A flooded pool robot needs at least 2.5 N of lift high up in its middle, between its pumps. The same part should prop the shell's top, which 0.07 bar of suction draws down.

From the underside of the shell's top, midway between two posts (y rearward, mm):
- Posts at x = ±22, 9 across, tapering by 0.7° a side, 23.5 long, pointing down.
- The motor box's lid lies 49.5 below, and reaches back to y = 18. One screw head, 8 across and 3.5 high, stands on it at x = 0, y = 13.5.
- Keep clear of the pump mounts at x = ±46.7, a wall at y = -40.8 and the filter at y = 52.
- It is pushed on by hand before the shell is turned over, and must stay there.
- It should not matter which way round it goes.
- Pool water to 40 °C, 3 m deep. 10,000 a year.

Lift needs volume, and the gap between pumps, wall and filter gives it. A block of 90 x 78 mm, 48.5 mm high, displaces about 320 cm³ after its cuts. In closed-cell foam of 0.11 g/cm³ that leaves 320 x 0.89 = 285 g, or 2.8 N. Closed cells keep the water out.

The foam is expanded in an open cavity under a flat plate, so the sides taper by 1.5° from the flat top.

Two blind holes, 0.3 mm tighter than the posts, hold the block by friction while the shell is handled. No glue is needed.

It ends 1 mm above the motor box's lid. As suction draws the shell down, the block meets the lid and props the top. It must bear flat there and not on the screw head. A round groove of 7 mm radius therefore runs along the whole underside and clears the pan head by 2.6 mm, and still by 1.8 mm once the block is down on the lid. As it runs from end to end, the block fits either way round.

The part in build123d (millimetres):

```python
"""Centre buoyancy block. A foam block on two posts of the shell, shut in by the motor box's lid.

It is drawn in the robot's coordinates, z up: the brief's datum, midway between the posts, is at (0, -59, 225.5)."""

import math
from build123d import *

WALL = 2.5
DRAFT = 0.7
SHELL_TOP = 228
BOX_Z = (59, 172)
BOX_WALL = 4
LID_Z = BOX_Z[1] + BOX_WALL
CENTRE_BUOY = (45, -98, -20)
BUOY_POST_X = 22
BUOY_POST_D = 9
BUOY_GROOVE_D = 14
Y = Vector(0, 1, 0)
Z = Vector(0, 0, 1)
SUB = Mode.SUBTRACT


def tan(degrees):
    return math.tan(math.radians(degrees))


def polar(radius, degrees, z=0.0, about=(0, 0)):
    return Vector(about[0] + radius * math.cos(math.radians(degrees)), about[1] + radius * math.sin(math.radians(degrees)), z)


def peg(at, way, length, d, draft=DRAFT):
    """A boss or core pin, d across where it starts, that narrows along its way."""
    plane = Plane(Vector(at), z_dir=way)
    return Solid.make_cone(d / 2, d / 2 - length * tan(draft), length, plane) if draft else Solid.make_cylinder(d / 2, length, plane)


def ruled(*wires):
    return Solid.make_loft(wires, ruled=True)


def corners(z, half, y0, y1, r0, r1):
    """Start, middle and end of the four arcs of a rounded rectangle."""
    arcs = (((half - r0, y0 + r0), r0, -90), ((half - r1, y1 - r1), r1, 0), ((r1 - half, y1 - r1), r1, 90), ((r0 - half, y0 + r0), r0, 180))
    return [[polar(r, a + b, z, centre) for b in (0, 45, 90)] for centre, r, a in arcs]


def joined(arcs):
    return Wire([e for a, b in zip(arcs, arcs[1:] + arcs[:1]) for e in (Edge.make_three_point_arc(*a), Edge.make_line(a[2], b[0]))])


def ring(z, half, y0, y1, r0, r1=None, off=0.0):
    return joined(corners(z, half + off, y0 - off, y1 + off, r0 + off, (r1 or r0) + off))


def tray(z0, z1, half, y0, y1, r0, r1=None, off=0.0, draft=DRAFT):
    """A rounded box of the given plan at z0, grown by off, that narrows toward z1."""
    return ruled(ring(z0, half, y0, y1, r0, r1, off), ring(z1, half, y0, y1, r0, r1, off - abs(z1 - z0) * tan(draft)))


def buoy_post(s, d, top, length=25):
    return peg((s * BUOY_POST_X, sum(CENTRE_BUOY[1:]) / 2, top), -Z, length, d)


with BuildPart() as buoy:
    add(tray(SHELL_TOP - WALL, LID_Z + 1, *CENTRE_BUOY, 8, draft=1.5))
    add([buoy_post(s, BUOY_POST_D - 0.3, SHELL_TOP - 1, 27) for s in (1, -1)], mode=SUB)
    # A groove clears the lid's middle screw, either way round; under the pumps' suction the block bears flat on the lid, and props the shell's top
    add(peg((0, CENTRE_BUOY[1], LID_Z), Y, CENTRE_BUOY[2] - CENTRE_BUOY[1], BUOY_GROOVE_D, 0), mode=SUB)

result = buoy.part
```
